A 10 kg battery, 168 mm wide at its lid and 166 mm below it, 260 mm long and 208 mm high, rides on the flat steel floor of an outdoor robot carrier. We need the part that locates it sideways; allow for jolts of 3 g. A separate strap over the top holds the battery down and stops it lengthwise. The strap is 40 mm wide, and its legs stand 132.5 mm either side of the battery's middle. A foam pad under the battery is 4 mm thick when squeezed. The battery is lowered in from above by hand. One goes into each vehicle, 100 a year.

Only sideways location is asked for, so a shallow channel is enough. It is 2 mm S235, laser cut with two folds and welded to the floor. The inside width is 169 mm, which leaves 1.5 mm on each side of the battery's lower part. The sides are 25 mm high. A 3 g jolt pushes with 10 x 9.81 x 3 = 294 N. Even if all of it acts at the top edge, 21 mm above the bend, it causes 294 x 21 / (240 x 2² / 6) = 39 MPa.

The pad lifts the battery above the bends' inside radius, so its lower edges don't ride up on them. At 240 mm long, the cradle ends 12.5 mm short of each strap leg. The upper corners are rounded to 5 mm, since the battery and hands pass them.

CAD program (build123d, mm):

```python
"""Battery cradle."""

from build123d import *

SHEET_T = 2
BATTERY_W = 168
CRADLE_H = 25
CRADLE_L = 240


def rounded(corners):
    """A polygon; a third number rounds that corner."""
    with BuildSketch() as sketch:
        Polygon(*[c[:2] for c in corners], align=None)
        for x, y, radius in (c for c in corners if len(c) == 3 and c[2]):
            fillet(sketch.vertices().sort_by_distance((x, y, 0))[0], radius)
    return sketch.sketch


def beside(points, distance):
    """The line that runs at this distance to the left of the points."""
    ways = [(Vector(b) - Vector(a)).normalized() for a, b in zip(points, points[1:])]
    lefts = [Vector(-w.Y, w.X) for w in ways]
    moves = [(a + b) * (distance / (1 + a.dot(b))) for a, b in zip(lefts[:1] + lefts, lefts + lefts[-1:])]
    return [(x + m.X, y + m.Y) for (x, y), m in zip(points, moves)]


def bent_strip(points, t):
    """Section of a sheet that lies to the left of the points (t negative: to the right)."""
    turns = [(Vector(b) - Vector(a)).cross(Vector(c) - Vector(b)).Z * t > 0 for a, b, c in zip(points, points[1:], points[2:])]
    near = [0, *(abs(t) * (2 if outside else 1) for outside in turns), 0]
    far = [0, *(abs(t) * (1 if outside else 2) for outside in turns), 0]
    return rounded([(*p, r) for p, r in zip(points, near)] + [(*p, r) for p, r in zip(beside(points, t), far)][::-1])


def both_sides(half):
    """A line that is symmetric about its second axis, from its right half."""
    return [(-p[0], *p[1:]) for p in half[::-1]] + list(half)


half = BATTERY_W / 2 + 0.5 + SHEET_T
with BuildPart() as cradle:
    with BuildSketch(Plane.XZ):
        add(bent_strip(both_sides([(half, 0), (half, CRADLE_H)]), SHEET_T))
    extrude(amount=CRADLE_L / 2, both=True)
    fillet(cradle.edges().filter_by(Axis.X).group_by(Axis.Z)[-1], 5)

result = cradle.part
```
